Eight 2.5 mm pistons 9 mm apart must move as one over up to 15.7 mm in a pipette head, the outer ones within 0.03 mm of the middle, guided by one 3 mm shaft 5.55 mm behind the row through two brass bearings, 4.53 mm across and 6 mm long, with 0.02 mm of play. From the seat of the 4 mm piston heads as datum, a central pushrod with a 2.4 mm neck and 4.1 mm cross lugs pulls at −1.6 mm, and two spring clips, held by 2.2 × 4.5 mm tapping screws 4.1 mm behind the row at 9 and 27 mm each side, press on the 2 mm high heads. The shaft is free from −17.2 to +8.3 mm, with 7 mm across between the cylinders; elsewhere there is room from 5 mm before the row to 9 mm behind it; dry seals drag with an estimated 3.6 N in all, steam reaches 121 °C, and 5,000 are needed a year.

Tilt on the shaft is the main error, since the outer pistons are 31.5 mm from the middle. The bearing boss therefore uses nearly all the free shaft: 24 mm, with a bearing in each end. Play of 0.02 mm then gives 0.02 / 24 × 31.5 = 0.026 mm at the outer pistons. The boss is 6.6 mm across, to pass between the cylinders, and its 4.5 mm seat is reamed through in one pass so that both bearings line up.

Bending is the other error. The bar is a tray with walls 8.5 mm high round a 1.6 mm floor, more than 50 times as stiff as the floor alone. PEI keeps its shape in steam, and moulding gives tray, boss and screw posts together.

With 0.02 mm of play the two errors together would miss the limit when the seals are dry. Each half of the tray is then a cantilever with 0.45 N at each of its four pistons; with 230 mm⁴ and 3,200 MPa its outer piston lags by 0.012 mm. With the tilt that would make 0.026 + 0.012 = 0.038 mm, 0.008 mm too much. The bearings are therefore pressed into the bar, and only then reamed through together to suit the shaft, with at most 0.012 mm of play: 0.012 / 24 × 31.5 = 0.016 mm, and 0.028 mm in all. To leave metal for the reamer, the bearings' designer is asked to bore them 2.9 mm instead of 3.02 mm; their 4.5 mm seat in the bar stays the same.

The piston holes are 2.9 mm, 0.2 mm clear all round, so each piston can follow its own seal. The clips' posts end 1.7 mm above the heads' seat, so the clips bend 0.3 mm and take out end play. A slot through the floor takes the pushrod's lugs, which lock with a quarter turn.

CAD program (FreeCAD, mm):

```python
"""Pushbar. The tray that carries all eight pistons along the guide shaft.

Z = 0 is the floor's underside, 1.6 mm below the heads' seat; +Y is behind the row.
PUSHBAR_Z and GUIDE_Z are heights in the whole pipette, and only their differences count here.
"""

import math

import FreeCAD as App
import Part
from FreeCAD import Vector

DRAFT = 0.6
PITCH, CHANNELS = 9, 8  # ANSI/SLAS 96-well plate
ROW = [PITCH * (i - (CHANNELS - 1) / 2) for i in range(CHANNELS)]
PISTON_D = 2.5  # ground stainless steel
PILOT_D = 1.8
SHAFT_Y = 5.55
PUSHBAR_Z, PUSHBAR_H, PUSHBAR_FLOOR, PUSHBAR_FOOT = 61.8, 8.5, 1.6, 1.2
GUIDE_R, GUIDE_Z = 3.3, (47, 71)  # the pushbar's boss, with a bearing in each end
BEARING_D = 4.5  # the bearings' seat; both are reamed to suit the shaft after pressing
CLIP_X = 2 * PITCH
CLIP_SCREW_Y = 4.1
CLIP_SEAT = 3.3
BAYONET_D = 4.1
BAYONET_NECK = 2.4

UP = Vector(0, 0, 1)


def rounded_rectangle(length, width, radius, y, z):
    """A wire centred on (0, y) at height z."""
    a, b = length / 2, width / 2
    i, j = a - radius, b - radius
    return Part.Wire([
        Part.makeLine(Vector(a, y - j, z), Vector(a, y + j, z)),
        Part.makeCircle(radius, Vector(i, y + j, z), UP, 0, 90),
        Part.makeLine(Vector(i, y + b, z), Vector(-i, y + b, z)),
        Part.makeCircle(radius, Vector(-i, y + j, z), UP, 90, 180),
        Part.makeLine(Vector(-a, y + j, z), Vector(-a, y - j, z)),
        Part.makeCircle(radius, Vector(-i, y - j, z), UP, 180, 270),
        Part.makeLine(Vector(-i, y - b, z), Vector(i, y - b, z)),
        Part.makeCircle(radius, Vector(i, y - j, z), UP, 270, 360),
    ])


def drafted_block(length, width, radius, y, z, height, taper):
    """A rounded block that narrows upwards by the taper angle on each side."""
    inset = height * math.tan(math.radians(taper))
    bottom = rounded_rectangle(length, width, radius, y, z)
    top = rounded_rectangle(length - 2 * inset, width - 2 * inset, radius - inset, y, z + height)
    return Part.makeLoft([bottom, top], True, True)


CLIP_SCREWS = [(s * CLIP_X + x, CLIP_SCREW_Y) for s in (1, -1) for x in (PITCH, -PITCH)]

foot, (low, high) = PUSHBAR_FOOT, (z - PUSHBAR_Z for z in GUIDE_Z)

tray = drafted_block(CHANNELS * PITCH - 1, 11.8, 2, 1.9, 0, PUSHBAR_H, DRAFT)
pocket = drafted_block(CHANNELS * PITCH - 3.8, 9.2, 0.8, 1.9, PUSHBAR_FLOOR, PUSHBAR_H, -DRAFT)
part = tray.cut(pocket)

bosses = [
    Part.makeCone(GUIDE_R - 0.14, GUIDE_R, -low, Vector(0, SHAFT_Y, low)),
    Part.makeCone(GUIDE_R, GUIDE_R - 0.1, high, Vector(0, SHAFT_Y, 0)),
]
holes = [Part.makeCylinder(BEARING_D / 2, high - low + 2, Vector(0, SHAFT_Y, low - 1))]
for x, y in CLIP_SCREWS:
    bosses.append(Part.makeCylinder(2.45, foot, Vector(x, y, -foot)))
    bosses.append(Part.makeCone(2.45, 2.4, CLIP_SEAT, Vector(x, y, 0)))
    holes.append(Part.makeCylinder(PILOT_D / 2, 20, Vector(x, y, -10)))

for x in ROW:
    holes.append(Part.makeCylinder(PISTON_D / 2 + 0.2, PUSHBAR_FLOOR, Vector(x, 0, 0)))

# bayonet for the pushrod
r = (BAYONET_NECK + 0.15) / 2
c = (BAYONET_D + 0.2) / 2 - r
slot = Part.Wire([
    Part.makeLine(Vector(-c, -r, 0), Vector(c, -r, 0)),
    Part.makeCircle(r, Vector(c, 0, 0), UP, -90, 90),
    Part.makeLine(Vector(c, r, 0), Vector(-c, r, 0)),
    Part.makeCircle(r, Vector(-c, 0, 0), UP, 90, 270),
])
holes.append(Part.Face(slot).extrude(Vector(0, 0, PUSHBAR_FLOOR)))

part = part.multiFuse(bosses).removeSplitter()
result = part.cut(holes).removeSplitter()
Part.show(result)
```
